Each of a cabinet's two doors needs a stay that stops it at 105 degrees, before it strikes the post. Sizes in mm, with the door's hinge axis as datum.
- The stay turns on an M5 stud in the door's lower edge, 110 from the axis along the door.
- A fixed 6 mm pin stands in the cabinet's floor, 128 from the axis along the shut door and 56 behind it. The stay slides along this pin.
- When the door is shut, a latch stops it, and the stay must stay slack.
- The stay runs 2.2 above the floor; the pin's tip is at 8. On the left it passes under a pump base 15 above the floor.
- A push of 50 N at the open door's edge pulls the stay with up to 440 N.
- Left and right doors use the same piece.
- 80 a year.

Stud and pin are 58.8 mm apart with the door shut and 225.4 mm at 105 degrees. A flat strip with a long slot covers that travel and still fits under the pump base. It is laser-cut from 2 mm stainless steel 304, whose sliding faces need no paint.

The slot is 6.4 mm wide for the 6 mm pin. Its far end meets the pin at exactly 225.4 mm from the stud and so sets the stop. At the near end it runs on by 4 mm, which leaves the latch alone to stop the shut door.

A width of 14 mm leaves 3.8 mm beside the slot, where 440 N gives 440 / (2 × 3.8 × 2) = 29 MPa. The 4 mm across the slot's end is weaker: as a clamped beam over 10.2 mm it bends with 440 × 10.2 / 8 = 561 N·mm, or 105 MPa.

The stud turns in a 5.2 mm hole. The strip is flat and symmetrical, so it fits both doors.

CAD program (build123d, mm):

```python
"""Door stay. Turns on a stud in the door; the end of its slot stops the door short of the post.

The origin is on the stud's axis, not the door's hinge axis; the slot runs along +x.
"""

from math import cos, dist, radians, sin
from build123d import *

CUT = Mode.SUBTRACT
DOOR_SWING = 105
STAY_W = 14
STAY_T = 2
STAY_ARM = 110
STAY_PIN = (128, 56)
STAY_PIN_D = 6
STAY_SLOT = [dist(STAY_PIN, (STAY_ARM * cos(radians(swing)), -STAY_ARM * sin(radians(swing)))) for swing in (0, DOOR_SWING)]


def raised(sketch, z0, z1, on=None, mode=Mode.ADD):
    """Extrudes a sketch from z0 to z1 of a place."""
    plane = Plane(on or Location()).offset(z0)
    extrude(plane * sketch, amount=z1 - z0, dir=plane.z_dir, mode=mode)


def boss(d, z0, z1, points=((0, 0),), on=None, mode=Mode.ADD):
    with BuildSketch() as s:
        with Locations(*points):
            Circle(d / 2)
    raised(s.sketch, z0, z1, on, mode)


def holes(d, z0, z1, points=((0, 0),), on=None):
    boss(d, z0, z1, points, on, CUT)


play = 0.4
with BuildPart() as p:
    with BuildSketch():
        SlotCenterPoint((STAY_SLOT[1] / 2, 0), (0, 0), STAY_W)
        SlotCenterPoint((sum(STAY_SLOT) / 2 - 2, 0), (STAY_SLOT[1] - play / 2, 0), STAY_PIN_D + play, mode=CUT)
    extrude(amount=STAY_T)
    holes(5.2, 0, STAY_T)

result = p.part
```
